We need an intermediate gear that steps speed down twice by 3.82 in a greased gearbox. It turns on a fixed, hardened 4 mm spindle between two shims 14.8 mm apart.

Take the rear shim as zero. The driving pinion has 11 teeth, module 0.6 and shift +0.4. It stands at 15.9 mm centres and starts at 0.2 mm. A wheel on the driving pinion's shaft, 19.1 mm across its tips, begins at 6.0 mm and overlaps this gear in plan. The driven gear has 42 teeth, module 0.8 and shift −0.4, at 21.2 mm centres, from 6.0 to 14.0 mm. A nut 15 mm across its corners turns on the driven gear's axis, behind that gear. All teeth have a 20° pressure angle.

The gear carries 1.05 N m in both directions and idles at 382 rpm. Yearly need: 50,000.

The ratios and centres give a wheel of 42 teeth, shifted −0.4, and a pinion of 11, shifted +0.4. The pinion's teeth carry 1.05 N m / 4.4 mm = 239 N, about 105 MPa of bending over the 8 mm of shared face, which soft steel would bear. But the flanks, with radii of 1.5 and 5.7 mm at the pitch point, press on each other with about 980 MPa, reckoned with the stiffness of solid steel. That calls for hardened steel.

The large wheel is at one end and the pinion at the other, so both can be pressed as one piece in stepped tooling. At 50,000 a year this avoids cutting two sets of teeth and joining two gears.

The wheel is 5 mm wide and ends 0.8 mm short of the neighbouring wheel. Its tip radius of 13 mm passes the nut's corners by about 0.7 mm. The pinion is 9.3 mm long and covers the driven gear's face at both ends. Its tip radius of 5.5 mm passes the neighbouring wheel's tips by 0.8 mm. Overall length is 14.3 mm, which leaves 0.5 mm of end play. The bore is ground to 4.05 mm after hardening and runs on the greased spindle.

CAD program (FreeCAD, mm):

```python
"""The intermediate gear. z runs along the spindle from wheel to pinion; the rear shim's face, the brief's zero, is at z = -12.5."""

import math
import FreeCAD as App
import Part
from FreeCAD import Vector

STAGE_2 = (0.6, 11, 42)
STAGE_3 = (0.8, 11, 42)
SHIFT, BACKLASH, PRESSURE_ANGLE = 0.4, 0.05, 20  # pinions are shifted out, wheels in; each tooth is thinned by BACKLASH
SECOND_D = 4
SPINDLE_L = 22
GEAR_BACK, SECOND_WHEEL_FRONT, SECOND_FRONT = -12.3, -7.3, 2
SECOND_BORE = SECOND_D + 0.05


def polar(radius, degrees, z):
    return Vector(radius * math.cos(math.radians(degrees)), radius * math.sin(math.radians(degrees)), z)


def spline(points):
    curve = Part.BSplineCurve()
    curve.interpolate(points)
    return curve.toShape()


def gear_outline(module, teeth, shift, z):
    """Involute spur teeth with round roots, the first tooth on +x."""
    angle = math.radians(PRESSURE_ANGLE)
    pitch = module * teeth / 2
    base, tip, root = pitch * math.cos(angle), pitch + module * (1 + shift), pitch - module * (1.25 - shift)
    start = max(base, root + 0.25 * module)

    def involute(r):
        roll = math.acos(min(base / r, 1))
        return math.tan(roll) - roll

    at_base = (module * (math.pi / 2 + 2 * shift * math.tan(angle)) - BACKLASH) / (2 * pitch) + involute(pitch)
    flank = [(r, math.degrees(at_base - involute(r))) for r in (start + (tip - start) * k for k in (0, 0.15, 0.4, 0.7, 1))]
    step = 360 / teeth
    edges = []
    for a in (k * step for k in range(teeth)):
        edges.append(spline([polar(r, a - half, z) for r, half in flank]))
        edges.append(Part.Arc(polar(tip, a - flank[-1][1], z), polar(tip, a, z), polar(tip, a + flank[-1][1], z)).toShape())
        edges.append(spline([polar(r, a + half, z) for r, half in flank[::-1]]))
        edges.append(Part.Arc(polar(start, a + flank[0][1], z), polar(root, a + step / 2, z), polar(start, a + step - flank[0][1], z)).toShape())
    return Part.Face(Part.Wire(edges))


def pinion_outline(stage, z):
    return gear_outline(stage[0], stage[1], SHIFT, z)


def wheel_outline(stage, z):
    return gear_outline(stage[0], stage[2], -SHIFT, z)


wheel = wheel_outline(STAGE_2, GEAR_BACK).extrude(Vector(0, 0, SECOND_WHEEL_FRONT - GEAR_BACK))
pinion = pinion_outline(STAGE_3, SECOND_WHEEL_FRONT).extrude(Vector(0, 0, SECOND_FRONT - SECOND_WHEEL_FRONT))
bore = Part.makeCylinder(SECOND_BORE / 2, 2 * SPINDLE_L, Vector(0, 0, -SPINDLE_L))
gear = wheel.fuse(pinion).removeSplitter().cut(bore)

result = gear
Part.show(result)
```
